A plate is needed to keep dust and coolant out of the middle of a three-jaw gripper, above its moving wedge. Heights are from the housing's top face, radii from its axis; jaws lie at 0, 120 and 240°.

- Housing: seat floor at −1.3, cut to follow the plate; M3 threads at radius 19 and 60, 180, 300°, for ISO 10642 countersunk screws. Between the jaws there is room out to radius 30.
- Jaws: where they pass beneath, their tops are at −1.5. Their raised part, at +1, comes in to radius 20.5 when shut. When open, a slot in each jaw reaches out to radius 18.7 and must stay covered.
- Fingers: undersides at +1, sweeping in to radius 17.5.
- Wedge: rises to −2.
- Purge air up to 0.5 bar beneath.
- Wet, dusty surroundings; 500 a year.

Between the seat floor and the passing fingers there is 2.3 mm. A 2 mm sheet fits and leaves 0.3 mm under the fingers. Stainless 304 needs no coating in coolant mist, and laser cutting gives the outline without a tool; the holes are then opened and countersunk in a jig.

The jaws fix three of the sides. They must lie beyond radius 18.7 to cover the slots and inside 20.5 to miss the jaws' raised part, so I put them at 19.5. The other three sides lie at 23.5, which leaves about 1.1 mm of metal outside each countersink. The result is a six-sided plate with 5 mm corners.

The sheet is thin for a countersunk head, so the through-hole is kept to 4 mm: even the smallest permitted M3 head, 5.54 mm across, still bears on about 11 mm². Purge air lifts the plate with about 80 N, shared by three screws.

The part in CadQuery (millimetres):

```python
"""Cover, from its underside, which lies on the seat floor at -1.3."""

import cadquery as cq

JAW_ANGLES = (0, 120, 240)
SCALLOP_ANGLES = tuple(a + 60 for a in JAW_ANGLES)
COVER_T, COVER_JAW_R, COVER_SCREW_SIDE_R, COVER_CORNER = 2, 19.5, 23.5, 5
COVER_SCREW_R = 19
COVER_SINK_D, COVER_HOLE_D = 6.72, 4  # ISO 10642 M3: its smallest head, 5.54 across, bears on 11 mm2 of the cover

# a triangle's corners lie at twice the radius of its flats
screw_sides = cq.Workplane("XY").polygon(3, 4 * COVER_SCREW_SIDE_R).extrude(COVER_T)

cover = (
    cq.Workplane("XY")
    .polygon(3, 4 * COVER_JAW_R)
    .extrude(COVER_T)
    .rotate((0, 0, 0), (0, 0, 1), SCALLOP_ANGLES[0])
    .intersect(screw_sides)
    .edges("|Z")
    .fillet(COVER_CORNER)
    .faces(">Z")
    .workplane(origin=(0, 0, COVER_T))
    .polarArray(COVER_SCREW_R, SCALLOP_ANGLES[0], 360, len(SCALLOP_ANGLES))
    .cskHole(COVER_HOLE_D, COVER_SINK_D, 90)
)

result = cover
```
